On a robot's turret a plastic hood stands over the hole where the cable harness comes up. Dust and splashes must not get in under it (IP54).

The hole is 56 mm across and lies on the hood's axis. Round it the deck is left as cast, rough, and falls away by 1° to both sides of its middle. The hood's foot follows that slope and stands 2 mm above the deck. A rim round the foot, 66.2 mm inside, rests on the casting and so fixes the gap.

Please design the seal for this gap. The hood is held by only two small screws and must not be bent by the seal. Nothing moves here, and there is no pressure. 400 a year.

A rough cast face and a light plastic hood call for something very soft: solid rubber would need more force than two small screws should put on the hood. I use closed-cell foam, which fills the roughness at low pressure and doesn't soak up water.

The sheet is 3 mm thick and is squeezed to the 2 mm gap, by a third. The hood's rim sets that squeeze, so it doesn't depend on how hard the screws are tightened.

The shape is a plain ring, cut by laser. Its outside of 66 mm drops into the 66.2 mm rim, which centres it and keeps it from creeping outward. Its inside of 56 mm matches the hole, so no foam hangs in the harness's way. That leaves a sealing band 5 mm wide. Being soft, the flat ring follows the deck's slope by itself.

CAD program (CadQuery, mm):

```python
"""Hood gasket."""

import cadquery as cq

TUBE_WAY_D = 56
HOOD_D = 66
HOOD_GASKET_T = 3

result = (
    cq.Workplane("XY")
    .circle(HOOD_D / 2)
    .circle(TUBE_WAY_D / 2)
    .extrude(HOOD_GASKET_T)
)
```
